One sheet of the stator pack in a six-pole servo motor.

- Datum: shaft axis.
- The pack is 180 mm long, joined by welds on its rim, and shrunk into an aluminium bore of 155.0 mm. It needs 0.25 mm of interference to stay tight when hot.
- The rotor's magnets are 92 mm across under a bandage 93.2 mm across; keep about 0.9 mm clear of the bandage.
- The magnets put 0.8 T across the gap. The field alternates at up to 100 Hz.
- Winding: 36 equal coil sides, each 39 wires of 1.12 mm, fed in by hand from the bore, with 0.25 mm paper lining.
- Peak torque 120 N m on the whole pack.
- Varnished, inside a closed housing, about 110 °C.
- 540,000 a year.

At 540,000 a year a progressive die is the obvious tool. M400-50A sheet, 0.5 mm thick, keeps eddy losses low at 100 Hz, and 360 sheets make the pack.

The bore is 95 mm, which leaves the 0.9 mm clearance. The rim is 155.25 mm for the shrink fit. Teeth are parallel and 4.6 mm wide, so they carry 0.8 × 8.3 / 4.6 = 1.4 T along their length, short of heavy saturation. The slots widen outward to a radius of 66 mm and give each coil side about 90 mm² for 38 mm² of copper, loose enough for hand work. The iron behind them is 11.6 mm deep.

Slot mouths are 2.4 mm: wide enough to feed the wires, and narrow enough for a wedge to close. Six notches in the rim, each behind a tooth, keep the weld seams below the surface that grips the housing.

The model, in build123d:

```python
"""Lamination."""

import math
from build123d import *

STATOR_OD, STATOR_BORE = 155, 95
SHRINK = 0.25  # the housing outgrows the pack by 0.0018 a kelvin: 0.13 is left with the housing at 100 C, and it lets go at 160 C
SHEET_T = 0.5
SLOTS = 36
SLOT_PITCH = 360 / SLOTS
SLOT_MOUTH, SLOT_LIP_R, SLOT_INNER_R, SLOT_OUTER_R, TOOTH_W = 2.4, 48.5, 49.2, 66, 4.6
SLOT_BEVEL, WELD_GROOVES, WELD_GROOVE_W, WELD_GROOVE_H = 1.5, 6, 6, 1.5


def slot_half(radius):
    """Half the width of a slot between parallel teeth."""
    return radius * math.tan(math.radians(SLOT_PITCH / 2)) - TOOTH_W / 2


def slot_flank(inset, start):
    """One flank of a slot that lies along +X, from the radius start to its floor, inside a lining of that thickness."""
    floor, knee = SLOT_OUTER_R - inset, SLOT_OUTER_R - SLOT_BEVEL - inset / 2
    return [(start, slot_half(start) - inset), (knee, slot_half(knee) - inset), (floor, slot_half(knee) - SLOT_BEVEL - inset / 2)]


def both_flanks(side):
    with BuildSketch() as outline:
        Polygon(*[(x, -y) for x, y in side], *side[::-1], align=None)
    return outline.sketch


def tooth_tip(inset):
    """The slope from a slot's mouth to its flank, inside a lining of that thickness."""
    slope = math.atan2(slot_half(SLOT_INNER_R) - SLOT_MOUTH / 2, SLOT_INNER_R - SLOT_LIP_R)
    corner = SLOT_INNER_R + inset / 2
    return [(SLOT_LIP_R + inset / math.sin(slope), SLOT_MOUTH / 2), (corner, slot_half(corner) - inset)]


def lined_slot(inset):
    return [*tooth_tip(inset), *slot_flank(inset, SLOT_INNER_R)[1:]]


def slot_outline():
    """What the slot punch cuts: the mouth, the sloping tooth tips and the room for the coil."""
    return both_flanks([(STATOR_BORE / 2 - 1, SLOT_MOUTH / 2), *lined_slot(0)])


def weld_groove():
    """A notch in the rim, so that the seam stays under the seat."""
    return both_flanks([(STATOR_OD / 2 - WELD_GROOVE_H, WELD_GROOVE_W / 2 - 1), (STATOR_OD / 2 + 1, WELD_GROOVE_W / 2 + 1)])


with BuildPart() as lamination:
    with BuildSketch():
        Circle((STATOR_OD + SHRINK) / 2)
        Circle(STATOR_BORE / 2, mode=Mode.SUBTRACT)
        with PolarLocations(0, SLOTS, SLOT_PITCH / 2):
            add(slot_outline(), mode=Mode.SUBTRACT)
        with PolarLocations(0, WELD_GROOVES):
            add(weld_groove(), mode=Mode.SUBTRACT)
    extrude(amount=SHEET_T)

result = lamination.part
```
